Wanted: the middle gear of a two-stage drive for a sweeping brush, 100,000 a year.

It turns freely at 850 rpm on a fixed 2 mm steel pin, between a floor at z 21.0 and a boss at z 28.9. On one side, 16 mm away, is the motor's brass pinion: module 0.5, 10 teeth, profile shift +0.42, z 24.9 to 29.4. On the other side, also 16 mm away, is the brush's acetal gear: module 0.5, 54 teeth, shift -0.42, z 21.6 to 24.8. Above that gear its spindle goes on upward, 4.1 mm thick.

Both stages reduce 5.4 to 1. The brush takes 0.028 N m in normal work and 0.12 N m when it stalls. Centre distances vary by 0.1 mm. The box is closed for life, and nobody will grease it.

Running dry on steel against brass suggests acetal, and at this number it is moulded, wheel and pinion in one. But the brush's gear is acetal too, and plain acetal wears and squeaks on itself when dry. So this gear must be moulded in an acetal with about 20% PTFE, which is weaker but still bears over 40 MPa.

The wheel has 54 teeth and is 3 mm wide, all of it within the brass pinion's length. The pinion has 10 teeth and is 4.5 mm wide, so it covers the brush gear's whole face. Ten teeth would be undercut; a shift of +0.42 prevents that, and the wheel's -0.42 keeps the centres at 16 mm. The wheel's tips, at radius 13.8, just clear the neighbouring spindle.

At stall the pinion's tooth carries 0.12 / 0.0135 = 8.9 N, about 8.9 / (3.2 x 0.5 x 0.28) = 20 MPa at its root, which acetal stands. In normal work it is under 5 MPa.

The bore is 2.15 mm for free running and leaves 1 mm under the pinion's teeth. The gear is 7.5 mm long, with 0.4 mm of end play. Both ends of the bore are chamfered for the pin.

The model, in CadQuery:

```python
"""Brush idler."""

import math
import cadquery as cq

SHIFT = {10: 0.42, 12: 0.35}  # profile shift of a pinion; its wheel has as much less
PINION_BACKLASH, WHEEL_BACKLASH = 0.06, 0.14  # in modules; together they outlast 0.1 in the centre distance
BRUSH_STAGE = (0.5, 10, 54)


def teeth(module, count, shift, backlash, z0, z1, turn=0.0):
    """Involute spur teeth, 20 degrees, from z0 to z1. At turn 0 a tooth lies on +x."""
    pitch, pressure = module * count / 2, math.radians(20)
    base, tip, root = pitch * math.cos(pressure), pitch + module * (1 + shift), pitch - module * (1.25 - shift)

    def involute(a):
        return math.tan(a) - a

    def half(r):
        width = (math.pi / 2 + 2 * shift * math.tan(pressure) - backlash) / count
        return width + involute(pressure) - involute(math.acos(min(base / r, 1)))

    def at(r, side, middle):
        angle = middle + side * half(r)
        return r * math.cos(angle), r * math.sin(angle)

    profile = cq.Workplane("XY", origin=(0, 0, z0))
    for k in range(count):
        middle = (k + turn) * 2 * math.pi / count
        start = at(root, -1, middle)
        profile = profile.lineTo(*start) if k else profile.moveTo(*start)
        profile = (
            profile.lineTo(*at(base, -1, middle))
            .threePointArc(at((base + tip) / 2, -1, middle), at(tip, -1, middle))
            .lineTo(*at(tip, 1, middle))
            .threePointArc(at((base + tip) / 2, 1, middle), at(base, 1, middle))
            .lineTo(*at(root, 1, middle))
        )
    return profile.close().extrude(z1 - z0)


def pinion_teeth(stage, z0, z1):
    return teeth(stage[0], stage[1], SHIFT[stage[1]], PINION_BACKLASH, z0, z1)


def wheel_teeth(stage, z0, z1):
    return teeth(stage[0], stage[2], -SHIFT[stage[1]], WHEEL_BACKLASH, z0, z1, 0.5)


def cluster(wheel, wheel_z, pinion, pinion_z):
    """A wheel and a pinion in one, turning on a 2 mm pin."""
    low, high = min(*wheel_z, *pinion_z), max(*wheel_z, *pinion_z)
    bore_rims = cq.selectors.BoxSelector((-0.1, -0.1, low - 1), (0.1, 0.1, high + 1))
    return (
        wheel_teeth(wheel, *wheel_z)
        .union(pinion_teeth(pinion, *pinion_z))
        .cut(cq.Workplane("XY", origin=(0, 0, low - 1)).circle(2.15 / 2).extrude(high - low + 2))
        .edges(bore_rims)
        .chamfer(0.3)
    )


def make_brush_idler():
    return cluster(BRUSH_STAGE, (25.7, 28.7), BRUSH_STAGE, (21.2, 25.7))


result = make_brush_idler()
```
